Two of these carry the push of a pipette's ejector lever down through the handle to the collar that strips the tip, so 120,000 are needed a year. Heights are from the floor of the collar's socket, which is 2.04 mm wide and has a bead 4 mm up that must click in, and release when the collar is pulled off for cleaning: the rod passes 2.2 mm holes in the handle's floor (6 to 8.5 mm) and in the frame (47.5 to 49.5 mm), and meets the lever's round lobe at 95.5 mm. A return spring, 3.2 mm outside and 2.4 mm inside, stands on the frame and pushes the rod up; a clip to DIN 6799-1.2 has to land on the base at 18.5 mm after 4.8 mm of travel, and a hard press puts 35 N on each rod, which also sees steam at 121 °C.

A long, thin push rod with one thick end is a job for headed wire: it wastes no bar, which counts at 120,000 a year. I take 2 mm wire of 304 stainless, which stands steam and slides in the 2.2 mm holes.

The longest free length is the 46 mm above the frame. The frame's hole is only 2 mm deep and doesn't clamp the rod, so the 39 mm from there down to the handle's floor bends too. With both holes as pivots and the top end free, tan(46k) x (1 - 39k x cot(39k)) = 39k gives k = 0.0264 per mm, a buckling length of π / k = 119 mm. So even if the lever didn't steady its end, it would buckle only at π² x 193,000 x 0.785 / 119² = 106 N, three times the load.

The head is 3.8 mm across and 1.5 mm thick. It covers the 3.2 mm spring and gives the lobe a flat to press on.

Two grooves are turned afterwards. The lower, 1.55 mm in diameter and 1.1 mm wide, takes the collar's bead. The upper, 1.2 mm in diameter, holds the clip with its underside 4.8 mm above the base. It is the weakest section, with 35 / 1.13 = 31 MPa. A 0.3 mm chamfer leads the rod into its socket.

The model, in OpenSCAD:

```openscad
// Ejector rod.

$fn = 96;

SHELF_Z = 152;
PIVOT_Z = 231;
PUSH_D = 2;
PUSH_Z = 133.5;
PUSH_HEAD_D = 3.8;
PUSH_HEAD_H = 1.5;
PUSH_CHAMFER = 0.3;
LOBE_R = 2;
// a bead in each socket of the collar clicks into this groove of the rod
NICK_RISE = 4;
NICK_W = 1.1;
NICK_D = 1.55;
STOP_GROOVE_D = 1.2;
STOP_GROOVE_W = 0.5;
STOP_CLIP_T = 0.3;
ROD_TRAVEL = 4.8;
STOP_GROOVE_Z = SHELF_Z + ROD_TRAVEL + STOP_CLIP_T;
PUSH_TOP_Z = PIVOT_Z - LOBE_R;

length = PUSH_TOP_Z - PUSH_Z;

// Revolves an outline of [radius, height] corners about Z.
module turned(outline) {
    rotate_extrude() polygon(outline);
}

// A ring that cuts a groove down to diameter d, with its upper wall at high.
module groove(d, width, high) {
    turned([
        [d / 2, high - width],
        [PUSH_D, high - width],
        [PUSH_D, high],
        [d / 2, high]
    ]);
}

module rod() {
    difference() {
        turned([
            [0, 0],
            [PUSH_D / 2 - PUSH_CHAMFER, 0],
            [PUSH_D / 2, PUSH_CHAMFER],
            [PUSH_D / 2, length - PUSH_HEAD_H],
            [PUSH_HEAD_D / 2, length - PUSH_HEAD_H],
            [PUSH_HEAD_D / 2, length],
            [0, length]
        ]);
        groove(NICK_D, NICK_W, NICK_RISE + NICK_W / 2);
        groove(STOP_GROOVE_D, STOP_GROOVE_W, STOP_GROOVE_Z - PUSH_Z);
    }
}

rod();
```
